Needed: insulation between a small stepper's coils and the rear half of its iron core, which also carries a circuit board. Heights are from the core's end face.
- Core: 15 mm long. Eight poles, 2.6 mm wide, run from a shoe (octagon 17.8 mm across flats) to the yoke (25 mm). Haunches of 0.6 mm fill the corners at the shoe. Slot mouths are 0.8 mm.
- Coils: 0.16 mm wire, wound over the part, 1.6 mm thick. They must not slip off or touch the board.
- Board: 0.8 mm thick, with two 1.5 mm holes 12.2 mm from the axis, 22.5° below horizontal on each side. It must stay on for good.
- End cap: a room 25.4 mm across flats and 5.5 mm deep.
- Windings reach about 110 °C.
- The core's front half needs the same insulation without a board; one tool should serve both. 1,500 motors a year.

At 110 °C the material must suit a class B winding, so it is glass-filled nylon. One mould makes the piece for both ends; only the rear one has its pegs staked.

Liners reach 7.3 mm into the slots. Two facing pieces leave 0.4 mm in the middle of the 15 mm core, so they never meet before they seat. The liners are 0.95 mm thick at the root and taper by 0.5° a side to about 0.8 mm, for release from the mould. They are cut away round the haunches, and open 1.2 mm at each slot mouth to let the wire in.

Saddles 0.8 mm thick carry the coils over the core's end. Fences 2.6 mm high hold them in. The coil's top is at 0.8 + 1.6 = 2.4 mm, so a board resting at 2.6 mm clears it.

Two posts carry 1.3 mm pegs through the board's holes. Heat-staking forms heads 2 mm across and 0.4 mm high.

The model, in FreeCAD:

```python
"""Rear insulator. The same moulding, with its pegs staked over the board."""

import math
import FreeCAD as App
import Part
from FreeCAD import Vector

POLES = 8
POLE_W = 2.6
SHOE = 8.9
YOKE = 12.5
HAUNCH = 0.6  # at 45 degrees between pole and shoe, carries the outer teeth's flux
LINER_PLAY, LINER_T, LINER_L, LINER_DRAFT = 0.05, 0.95, 7.3, 0.5
SADDLE_T, FENCE_H, LINER_MOUTH = 0.8, 2.6, 1.2
PEG_R, PEG_ANGLE, PEG_D, POST_D = 12.2, 22.5, 1.3, 1.6
PEG_HEAD_D, PEG_HEAD_H = 2, 0.4  # as staked over the board
BOARD_T = 0.8


def polar(r, angle):
    return r * math.cos(math.radians(angle)), r * math.sin(math.radians(angle))


def around(shape, start=0):
    """Copies of the shape about the z axis, one per pole."""
    return [shape.rotated(Vector(0, 0, 0), Vector(0, 0, 1), start + i * 360 / POLES) for i in range(POLES)]


def prism(apothem):
    """A polygon with a flat towards each pole, as high as the fences."""
    r = apothem / math.cos(math.pi / POLES)
    points = [Vector(*polar(r, (i + 0.5) * 360 / POLES), 0) for i in range(POLES)]
    return Part.Face(Part.makePolygon(points + points[:1])).extrude(Vector(0, 0, FENCE_H))


# z = 0 lies on the stack; the liners reach down into the slots, the fences hold the coils.
outer, inner, pole = YOKE - LINER_PLAY, SHOE + LINER_PLAY, POLE_W + 2 * LINER_PLAY


def liner_section(z, inset):
    """The outline of the liner between the first two poles, with all its sides moved inwards."""
    half = math.pi / POLES
    slope = math.tan(half)
    yoke_out, yoke_in = outer - inset, outer - LINER_T + inset
    shoe_out, shoe_in = inner + LINER_T - inset, inner + inset
    side, flank = pole / 2 + inset, pole / 2 + LINER_T - inset
    mouth = (LINER_MOUTH / 2 + inset) / math.cos(half)
    haunch = POLE_W / 2 + HAUNCH + (LINER_PLAY + inset) * math.sqrt(2)  # room for the haunches
    flanks = [
        (yoke_in, flank),
        (shoe_out, flank),
        (shoe_out, shoe_out * slope - mouth),
        (shoe_in, shoe_in * slope - mouth),
        (shoe_in, haunch - (shoe_in - SHOE)),
        (SHOE + haunch - side, side),
        (yoke_out, side),
    ]
    c, s = math.cos(2 * half), math.sin(2 * half)
    mirrored = [(x * c + y * s, x * s - y * c) for x, y in reversed(flanks)]
    outline = [(yoke_in, yoke_in * slope)] + flanks + [(yoke_out, yoke_out * slope)] + mirrored
    points = [Vector(x, y, z) for x, y in outline]
    return Part.makePolygon(points + points[:1])


yoke_fence = prism(outer).cut(prism(outer - LINER_T))
shoe_fence = prism(inner + LINER_T).cut(prism(inner))
mouth = Part.makeBox(3, LINER_MOUTH, FENCE_H, Vector(SHOE + 1 - 3 / 2, -LINER_MOUTH / 2, 0))
shoe_fence = shoe_fence.cut(around(mouth, 180 / POLES))

saddle_w = pole + 2 * LINER_T
saddle = Part.makeBox(outer - inner, saddle_w, SADDLE_T, Vector(inner, -saddle_w / 2, 0))

draft = LINER_L * math.tan(math.radians(LINER_DRAFT))
liner = Part.makeLoft([liner_section(0, 0), liner_section(-LINER_L, draft)], True, True)

# two posts with pegs for the board
pegs = []
for angle in (-PEG_ANGLE, 180 + PEG_ANGLE):
    x, y = polar(PEG_R, angle)
    pegs += [
        Part.makeCylinder(POST_D / 2, FENCE_H, Vector(*polar(PEG_R + 0.1, angle), 0)),
        Part.makeCylinder(PEG_D / 2, BOARD_T, Vector(x, y, FENCE_H)),
        Part.makeCylinder(PEG_HEAD_D / 2, PEG_HEAD_H, Vector(x, y, FENCE_H + BOARD_T)),
    ]

insulator = yoke_fence.multiFuse([shoe_fence] + around(saddle) + around(liner) + pegs)

result = insulator.removeSplitter()
Part.show(result)
```
